The pilot's cameras hang in front of an underwater vehicle from a motorised pan unit. This part holds the unit out from the frame's front beam.

Datum: the beam's front face, on the centreline, at the beam's top edge. The beam is 50 mm high, with two M10 threads 25 mm down and 22 mm to each side. The pan axis is vertical, 241 mm forward. The unit is 80 mm across, and its flat upper end has four M6 threads on a 40 mm square.

Foam covers everything above the beam's top edge, out to 206 mm forward. The unit with its cameras weighs about 9 kg; allow 2 g for heave. The picture must not shake, so keep the sag under 1.5 mm at rest.

Sea water, 12 vehicles a year, one each.

Foam sits directly above, so the bracket is a flat arm just under it with a flange folded down onto the beam. One bend does it: 6 mm sheet, 110 mm wide, 281 mm forward and 46 mm down, cut by laser.

Sag chooses the material. At rest 88 N on 241 mm bends a 6 mm stainless arm about 1.1 mm; aluminium of the same thickness would go to 3 mm. The bend and the flange give too, down to the screws, by about 0.2 mm, and the arm's own 1.5 kg adds 0.1 mm. That makes about 1.4 mm in stainless, just inside the 1.5 mm. I take 316 for the sea water.

At 2 g the moment is 177 N × 241 mm = 43 N·m. The weakest section is the flange at its two 11 mm holes: 42,700 / (88 × 6² / 6) = 81 MPa, well under the yield of about 205.

The arm ends level with the pan unit's edge. The unit's screws go in from above, forward of the foam, so their heads have room. The M10 heads sit 1 mm below the end of the bend. Their holes come within 3.5 mm of it, and bending would pull them out of shape if they were cut in the flat sheet, so drill these two after the bend.

The part in build123d (millimetres):

```python
"""Pan bracket. X points forward, Y down and Z across; the origin is on the beam's front face, on the centreline, 1 mm below the beam's top edge."""

import math
from build123d import *

def both(points):
    """The points, and their mirror images across the first axis."""
    return [(p[0], s * p[1], *p[2:]) for s in SIDES for p in points]


def grid(xs, ys):
    return [(x, y) for x in xs for y in ys]


def square(pitch):
    return grid((-pitch / 2, pitch / 2), (-pitch / 2, pitch / 2))


def shifted(points, by):
    return [(p[0] + by[0], p[1] + by[1], *p[2:]) for p in points]


def at_x(x, points):
    return [(x, y, z) for y, z in points]


def at_y(y, points):
    return [(x, y, z) for x, z in points]


X = Vector(1, 0, 0)
Y = Vector(0, 1, 0)
PORT, STARBOARD = SIDES = (-1, 1)
CLEAR = {3: 3.4, 4: 4.5, 5: 5.5, 6: 6.6, 8: 9, 10: 11, 12: 13.5, 16: 17.5}  # ISO 273, medium
DRILL_POINT = math.tan(math.radians(20))
BEND = 1.5  # inner radius of a bend over the sheet's thickness
CUT = Mode.SUBTRACT
BEAM = 50
RAIL_TOP, RAIL_FRONT = 900, -554
RAIL_Z = RAIL_TOP - BEAM / 2
POST_T = 6
PAN_X = -795
PAN_BRACKET_BOLT_Y = 22
PAN_BRACKET_TOP = RAIL_TOP - 1
ROTATOR_SCREWS = square(40)


def outline(corners, plane=Plane.XY):
    """A polygon; a corner's third number is its radius."""
    with BuildSketch(plane) as sketch:
        with BuildLine():
            Polyline(*[c[:2] for c in corners], close=True)
        make_face()
        for c in corners:
            if len(c) > 2 and c[2]:
                fillet(sketch.vertices().sort_by_distance((*c[:2], 0))[0], c[2])
    return sketch.sketch


def section(profile):
    """Half a section about Z from (radius, z); a third number is that corner's chamfer."""
    points = []
    for before, p, after in zip(profile[-1:] + profile[:-1], profile, profile[1:] + profile[:1]):
        if len(p) > 2:
            points += [tuple(p[i] + (q[i] - p[i]) * p[2] / math.dist(p[:2], q[:2]) for i in (0, 1)) for q in (before, after)]
        else:
            points.append(p)
    return outline(points, Plane.XZ)


def facing(point, way, x=None):
    """A place with its Z along way."""
    return Location(Plane(origin=point, x_dir=x, z_dir=way))


def holes(points, way, profile):
    """Holes of one profile (radius, depth) in a face that looks along way."""
    cutter = Solid.revolve(section([(0, -profile[0][1]), *[(r, -depth) for r, depth in profile]]).face(), 360, Axis.Z)
    with Locations(*[facing(p, way) for p in points]):
        add(cutter, mode=CUT)


def drill(points, way, d, depth, blind=False):
    holes(points, way, [(d / 2, 0), (d / 2, depth), (0, depth + blind * DRILL_POINT * d / 2)])


def bent_angle(leg, other, t):
    """The section of a sheet bent once, its outer corner at the origin."""
    return [(0, 0, (BEND + 1) * t), (leg, 0), (leg, t), (t, t, BEND * t), (t, other), (0, other)]


reach = RAIL_FRONT - PAN_X
with BuildPart() as bracket:
    extrude(outline(bent_angle(reach + 40, 46, POST_T)), 55, both=True)
    drill(at_y(0, shifted(ROTATOR_SCREWS, (reach, 0))), -Y, CLEAR[6], POST_T)
    drill(at_x(0, both([(PAN_BRACKET_TOP - RAIL_Z, PAN_BRACKET_BOLT_Y)])), -X, CLEAR[10], POST_T)

result = bracket.part
```
